Four screws hold a servomotor together, clamping three aluminium castings and a 64 mm stack of varnished steel sheets. Each head seats in a pocket 9.2 mm across and 5.5 mm deep. From that seat the way leads through holes of 5.5 mm and more to an M5 thread in aluminium, which begins 159.5 mm away and is 12.5 mm deep. Each screw must pull 4 kN cold; as the castings warm, this grows to 5.3 kN. The stack may settle by a few hundredths of a millimetre, and the clamp must survive that. Production uses 48,000 a year.

The length follows from the thread's place: 170 mm reaches 10.5 mm into the aluminium, about twice the diameter, and stays 2 mm short of the thread's end.

At 5.3 kN the thread's 14.2 mm² section carries 373 MPa, so grade 8.8 with its 640 MPa yield suffices. The screw is cold-headed from 23MnB4 wire, the thread is rolled, and the part is hardened, tempered and zinc plated.

The shank stays at the wire's 4.5 mm, from which rolling raises the M5 thread. That saves a reducing step and makes the screw springier. At 4 kN it stretches 4,000 x 160 / (210,000 x 15.9) = 0.19 mm, so 0.02 mm of settling costs about a tenth of the clamp force. The thread is 22 mm long. The cap head, 8.5 mm across and 5 mm high with a 4 mm hexagon socket, disappears in its pocket.

The part in CadQuery (millimetres):

```python
"""Tie screw. A through bolt of grade 8.8, its thread rolled on the plain wire."""

import math

import cadquery as cq

TIE_M = 5
TIE_L = 170
TIE_THREAD = 22
TIE_SHANK = 4.5
CAP_HEAD = {2.5: (4.5, 2), 3: (5.5, 2.5), 4: (7, 3), 5: (8.5, 4)}

head, key = CAP_HEAD[TIE_M]
tip, edge, corner = 0.12 * TIE_M, 0.09 * TIE_M, 0.2
thread_end = TIE_THREAD - TIE_L

socket = (
    cq.Workplane("XY", origin=(0, 0, TIE_M))
    .polygon(6, key / math.cos(math.pi / 6))
    .extrude(-0.55 * TIE_M)
)

result = (
    cq.Workplane("XZ")
    .moveTo(0, -TIE_L)
    .lineTo(TIE_M / 2 - tip, -TIE_L)
    .lineTo(TIE_M / 2, tip - TIE_L)
    .lineTo(TIE_M / 2, thread_end)
    .lineTo(TIE_SHANK / 2, thread_end)
    .lineTo(TIE_SHANK / 2, -corner)
    .tangentArcPoint((TIE_SHANK / 2 + corner, 0), relative=False)
    .lineTo(head / 2, 0)
    .lineTo(head / 2, TIE_M - edge)
    .lineTo(head / 2 - edge, TIE_M)
    .lineTo(0, TIE_M)
    .close()
    .revolve(360, (0, 0, 0), (0, 1, 0))
    .cut(socket)
)
```
